This piece closes the back of a fibre plug's frame, seats its spring and passes 100 N of cable pull into the frame. Take the frame's two pull faces as zero. They end side windows 3.0 high and 2.4 long (corners R0.6) in two springy jaws, 4.04 apart there, with flats 2.8 high and flanks leaning in at 20°; the jaws open 0.6° a side toward their end at +2.3. A closed sleeve round them has a bore 7.25 by 6.10 at zero, opening at the same angle; this bore runs from -11.7 to +7.7, and the sleeve slides 2.4 back from there. The 3.6 spring and a 2.4 stem bear at -2.2; a 1.4 tube reaches +4.5. From behind come a 0.6 buffered fibre, a 1.5 steel spiral to be stopped, and aramid yarn to be clamped by a 4.2 bore crimp sleeve starting at +3.4. Yearly need: 400,000.

A crimp would make a plastic post creep, and the shape is too involved for cheap turning, so I die-cast it in zinc with 2° of draft, then tumble and nickel-plate it.

The shank fills the room between the jaws with 0.1 of play. Its ears are 5.5 across, so each catches 0.73; they have 1.6 ramps and rounded rear corners. The flange sits 0.3 behind the jaws, which lets the ears go in past their faces and snap. Above and below, flange and fork bear in the outer sleeve over 9.6 mm; sideways, only the flange does. The fork passes over and under the spring, with a gap of 3.9 at the seat.

The post is 3.8 across and 5.2 long. Three grooves bite the yarn, and the crimp closes into a 3.4 waist: 100 N over its 6.9 mm² is 14 MPa. Inside, a cone stops the spiral, and a 0.8 throat aims the fibre into the tube.

The model, in FreeCAD:

```python
"""Rear body. z runs to the rear from the fork's tips; the frame's pull faces, the brief's zero, are at z = 6.2.

Sizes that end in _AT are measured back from the tip of the plug's ferrule, 21.4 ahead of those faces.
The grip is the closed sleeve round the jaws, the armour is the steel spiral, and the hub carries the stem
and the guide tube. The needle brings the ferrule's glue.
"""

from math import radians, tan
import FreeCAD as App
import Part
from FreeCAD import Vector

DRAFT, CAST_DRAFT = 0.6, 2  # plastics, zinc
SLOPE, CAST_SLOPE = tan(radians(DRAFT)), tan(radians(CAST_DRAFT))
PLAY, CLOSE_PLAY, EDGE = 0.2, 0.1, 0.2
HUB_AT = 8.0
HEAD_L = 3.2
SPRING_L = 8.0
SPRING_AT = HUB_AT + HEAD_L
SPRING_SEAT_AT = SPRING_AT + SPRING_L
FRAME_AT, FRAME_L, FRAME_H, FRAME_W, FRAME_CHAMFER = 2.0, 21.7, 5.5, 6.8, 0.3
JAWS_AT, JAW_GAP, JAW_FLAT, JAW_FLANK = 12.5, 3.85, 2.8, 20  # the jaws' hollow faces guide the hub, the rear body and its ears in
OVERTRAVEL = 0.3  # the ears go in this much further to snap, and the spring draws them back
FRAME_END = FRAME_AT + FRAME_L
BODY_AT, FORK_GAP, FORK_LEAD = 15.2, 3.9, 0.8  # its fork lies over and under the spring, and bears in the grip
EAR_AT, EAR_SPAN, EAR_H, EAR_LEAD, EAR_LAND, EAR_R = 21.4, 5.5, 2.8, 1.6, 0.5, 0.5  # EAR_AT: the faces that take the pull
FLANGE_AT, FLANGE_L = FRAME_END + OVERTRAVEL, 0.8
POST_AT, POST_D, POST_L, WAIST_D, WAIST_L = FLANGE_AT + FLANGE_L, 3.8, 5.2, 3.4, 1.4  # the sleeve's mouth closes into the waist
POST_GROOVES, POST_PITCH = 3, 0.9  # bite the yarn
POST_END = POST_AT + POST_L
TUBE_GUIDE_D, THROAT_AT, THROAT_D, THROAT_L = 1.55, 26.2, 0.8, 0.5  # the throat aims needle and fibre into the guide tube
ARMOUR_SEAT_D = 1.6  # ends in a cone that stops the armour
GRIP_AT = 2.1
GRIP_L = 27.0
GRIP_W = 8.86
GRIP_H = 7.3
WIDE_FROM = 7.6  # where its bore widens for the frame's jaws


def outline(points):
    """A closed wire through the points."""
    return Part.makePolygon(points + [points[0]])


def round_part(*corners):
    """A profile of (diameter, z) corners, revolved about z."""
    profile = Part.Face(outline([Vector(d / 2, 0, z) for d, z in corners]))
    return profile.revolve(Vector(0, 0, 0), Vector(0, 0, 1), 360)


def both_sides(height, *corners):
    """A block of that (x, z) outline, reaching height to either side along y, and its mirror image."""
    profile = Part.Face(outline([Vector(x, -height, z) for x, z in corners]))
    block = profile.extrude(Vector(0, 2 * height, 0))
    return block.fuse(block.mirror(Vector(0, 0, 0), Vector(1, 0, 0)))


def rounded_pair(height, radius, *corners):
    """Two mirrored blocks of that (x, z) outline, their rear corners rounded as seen from the side."""
    top = max(z for _, z in corners)
    block = Part.makeBox(2 * GRIP_W, height, GRIP_L, Vector(-GRIP_W, -height / 2, top - GRIP_L))
    rounded = block.makeFillet(radius, [e for e in block.Edges if e.BoundBox.XLength > GRIP_W])
    return both_sides(height / 2, *corners).common(rounded)


def guide_size(at):
    """The width and height that slide in the grip's tapered bore at that place."""
    return FRAME_W + 2 * SLOPE * (at - GRIP_AT - WIDE_FROM), FRAME_H + 2 * SLOPE * (at - GRIP_AT)


def shank_section(at):
    """The room between the frame's jaws: two flats, and flanks that lean in up to the drafted top and bottom."""
    x = (JAW_GAP - CLOSE_PLAY) / 2 + SLOPE * (at - JAWS_AT)
    top = guide_size(at)[1] / 2
    lean = tan(radians(JAW_FLANK))
    edge = (x - (top - JAW_FLAT / 2) * lean) / (1 - CAST_SLOPE * lean)
    y = top - CAST_SLOPE * edge
    side = [(edge, -y), (x, -JAW_FLAT / 2), (x, JAW_FLAT / 2), (edge, y), (0, top)]
    return outline([Vector(u, v, at - BODY_AT) for u, v in side + [(-u, -v) for u, v in side]])


ear, flange, post, end = (at - BODY_AT for at in (EAR_AT, FLANGE_AT, POST_AT, POST_END))
flat, crest, ramp = (JAW_GAP - CLOSE_PLAY) / 2, EAR_SPAN / 2, ear - EAR_LAND - EAR_LEAD

# the shank fills the room between the jaws
shank = Part.makeLoft([shank_section(BODY_AT), shank_section(FLANGE_AT)], True, True)

# lead-in at the fork's tips, and the ears
lead_in = both_sides(GRIP_H, (flat - FORK_LEAD, 0), (crest, 0), (crest, 2 * (crest - flat + FORK_LEAD)))
ears = rounded_pair(
    EAR_H, EAR_R,
    (flat - PLAY, ramp), (flat, ramp), (crest, ear - EAR_LAND), (crest, ear), (flat - PLAY, ear),
)

# the flange passes a side pull to the grip
width, height = guide_size(FLANGE_AT)
x, y = width / 2, height / 2 - CAST_SLOPE * width / 2
corners = [(x, -y), (x, y), (0, height / 2), (-x, y), (-x, -y), (0, -height / 2)]
flange_plate = Part.Face(outline([Vector(u, v, flange) for u, v in corners])).extrude(Vector(0, 0, FLANGE_L))
flange_plate = flange_plate.makeChamfer(
    FRAME_CHAMFER,
    [e for e in flange_plate.Edges if e.BoundBox.ZLength > FLANGE_L / 2 and abs(e.CenterOfMass.x) > width / 4],
)

waist = post + WAIST_L  # crimp post
grooves = []
for n in range(1, POST_GROOVES + 1):
    z = waist + EDGE / 2 + n * POST_PITCH
    grooves += [(POST_D, z - EDGE), (WAIST_D, z), (POST_D, z + EDGE)]
crimp_post = round_part(
    (0, post), (WAIST_D, post), (WAIST_D, waist), (POST_D, waist + EDGE), *grooves,
    (POST_D, end - EDGE), (POST_D - 2 * EDGE, end), (0, end),
)

# the gap of the fork, with the spring's seat at its root
seat, throat = SPRING_SEAT_AT - BODY_AT, THROAT_AT - BODY_AT
root, tip = FORK_GAP / 2, FORK_GAP / 2 + CAST_SLOPE * seat
corners = [(-tip, 0), (tip, 0), (root, seat), (-root, seat)]
fork_gap = Part.Face(outline([Vector(-FRAME_H / 2, v, w) for v, w in corners])).extrude(Vector(FRAME_H, 0, 0))

# the guide tube's room, the throat, the armour's seat and its cone
cone = throat + THROAT_L + (ARMOUR_SEAT_D - THROAT_D) / 2
mouth = ARMOUR_SEAT_D + 2 * CAST_SLOPE * (end - cone)
bore = round_part(
    (0, seat), (TUBE_GUIDE_D + 2 * CAST_SLOPE * (throat - seat), seat), (TUBE_GUIDE_D, throat),
    (THROAT_D, throat), (THROAT_D, throat + THROAT_L), (ARMOUR_SEAT_D, cone),
    (mouth, end - 2 * EDGE), (mouth + 3 * EDGE, end), (0, end),
)

result = (
    shank.cut(lead_in)
    .fuse(ears)
    .fuse(flange_plate)
    .fuse(crimp_post)
    .cut(fork_gap)
    .cut(bore)
)
Part.show(result)
```
